- Joins a solar tracker's panel carrier to its tilt servo and idler pivot; it tilts with them.
- Datum: tilt axis at the panel's centre line; x rearward, y along the axis, z up when upright.
- Servo: ears' seating plane at y -6.5, M2 screws at x 0, z -8.6 and 19.2. The body fills x ±6.1, z -6.1 to 16.7, y -6.5 to 12. The ears span z -10.9 to 21.5.
- Idler: a bush on the axis, held by an M2 screw. It turns in a cheek whose inner face is at y 15; leave 0.5 mm.
- Carrier: flat rear face at x -8.5, M3 screws at (y ±30.5, z 56.5) and (±14, 40).
- Screw heads on the bracket below reach up to 15.8 mm under the axis.
- Loads: 1.4 N of weight; 0.18 N m at stall.
- Quantity: 1,000 a year.

Servo, idler and carrier lie in three planes, so this is one sheet with tabs bent rearward: 2 mm aluminium, laser cut, bent at 2 mm inside radius, then drilled and tapped.

Two fingers, 5.6 mm wide, take the servo's ears and leave 0.25 mm at each end of its body. At stall their M2 threads see 0.18 / 0.0278 = 6.5 N each.

The idler's arm can't be bent beside the servo: the body's corner would cut 0.2 mm into the inside of the bend. The bend therefore sits at z 24 to 33, above the ears, and the arm hangs down to the axis. It clears the servo's end by 0.5 mm.

The 13 mm neck sees 180 / (13 × 2² / 6) = 21 N/mm² at stall. Above it the plate widens to 68 mm for the outer carrier screws. The lowest corner swings on a 14.7 mm radius, clear of the screw heads below.

The model, in CadQuery:

```python
"""Tilt plate."""

import math

import cadquery as cq

SIDES = (1, -1)
T = 2  # all aluminium plates
BEND_R = 2  # inside radius, the least that 5052 bears
BEND_OUT = BEND_R + T
M2, M3 = 2, 3
CLEAR = {M2: 2.4, M3: 3.4}
SERVO_L = 22.8
SERVO_AXIS = 6.1  # from the nearer end
SERVO_MID = SERVO_AXIS - SERVO_L / 2
EAR_PITCH = 27.8
EAR_HOLES = [SERVO_MID + s * EAR_PITCH / 2 for s in SIDES]
SERVO_PLAY = 0.25  # at each end of the body, between the fingers
HORN_TOP = 14.5
YOKE_HALF = 19  # over the cheeks
HEAD_Y = 2
PLATE_BACK = -6.5
PLATE_FRONT = PLATE_BACK - T
EAR_Y = HORN_TOP - YOKE_HALF - HEAD_Y  # underside of the tilt servo's ears
FINGER_W, FINGER_TIP, FINGER_FOOT = 5.6, 3.5, 6  # the servo's seat
FINGER_Z = [-SERVO_MID + s * (SERVO_L / 2 + SERVO_PLAY + FINGER_W / 2) for s in (-1, 1)]
ARM_GAP, ARM_R, ARM_BEND = 0.5, 4.5, (24, 33)  # the bend lies above the servo and its fingers
ARM_Y = YOKE_HALF - T - HEAD_Y - ARM_GAP
PLATE_WAIST, PLATE_WAIST_Z, PLATE_SHOULDER_Z, PLATE_BAR_Z = 19, 35, 44, 52
EAR_BOLT_Y, EAR_BOLT_Z, EAR_HALF, EAR_TOP = 30.5, 56.5, 34, 59.5
CARRIER_BOLTS = [(s * EAR_BOLT_Y, EAR_BOLT_Z) for s in SIDES]
CARRIER_TAPS = [(s * 14, 40) for s in SIDES]  # no nut is shut in behind the panel


def outline(corners):
    """A sketch through corners (x, y, radius)."""
    points = [c[:2] for c in corners]
    face = cq.Sketch().polygon(points + points[:1])
    for x, y, radius in corners:
        if radius:
            face = face.reset().vertices(cq.selectors.NearestToPointSelector((x, y, 0))).fillet(radius)
    return face.reset()


def about_y(half):
    return half + [(-x, y, r) for x, y, r in reversed(half)]


def bend(y, side, start, end):
    """A quarter bend from the plate towards side (1 or -1) along y, from start to end in height."""
    c = math.sqrt(0.5)
    return (
        cq.Workplane("XY", origin=(flat, y, start))
        .moveTo(-BEND_R, 0)
        .lineTo(-BEND_OUT, 0)
        .threePointArc((-BEND_OUT * c, side * BEND_OUT * c), (0, side * BEND_OUT))
        .lineTo(0, side * BEND_R)
        .threePointArc((-BEND_R * c, side * BEND_R * c), (-BEND_R, 0))
        .close()
        .extrude(end - start)
    )


root, arm_root, flat = EAR_Y + BEND_OUT, ARM_Y - BEND_OUT, PLATE_BACK + BEND_R
fingers = [(z - FINGER_W / 2, z + FINGER_W / 2) for z in FINGER_Z]
upper = [(PLATE_WAIST, PLATE_WAIST_Z, 2), (PLATE_WAIST, PLATE_SHOULDER_Z, 4), (EAR_HALF, PLATE_BAR_Z, 2), (EAR_HALF, EAR_TOP, 2)]
stem = [(root, ARM_BEND[0], 1), (root, fingers[0][0], 0), (root + FINGER_FOOT, fingers[0][0], 2), (arm_root, 0, 4), (arm_root, PLATE_WAIST_Z, 1.5)]

panel = outline(about_y(upper) + stem).push(CARRIER_BOLTS + CARRIER_TAPS).circle(CLEAR[M3] / 2, mode="s").reset()
plate = cq.Workplane("YZ").workplane(offset=PLATE_FRONT).placeSketch(panel).extrude(T)

# two fingers take the ears of a micro servo
for (low, high), hole in zip(fingers, EAR_HOLES):
    finger = (
        outline([(flat, low, 0), (FINGER_TIP, low, 1), (FINGER_TIP, high, 1), (flat, high, 0)])
        .push([(0, -hole)])
        .circle(M2 / 2, mode="s")
        .reset()
    )
    plate = plate.union(bend(root, -1, low, high))
    plate = plate.union(cq.Workplane("XZ").workplane(offset=-EAR_Y).placeSketch(finger).extrude(-T))

# arm for the idler pivot
arm = (
    outline([(flat, -ARM_R, 3), (ARM_R, -ARM_R, 3), (ARM_R, ARM_BEND[1], 2), (flat, ARM_BEND[1], 0)])
    .push([(0, 0)])
    .circle(M2 / 2, mode="s")
    .reset()
)
plate = plate.union(bend(arm_root, 1, *ARM_BEND))
plate = plate.union(cq.Workplane("XZ").workplane(offset=-ARM_Y).placeSketch(arm).extrude(T))

result = plate
```
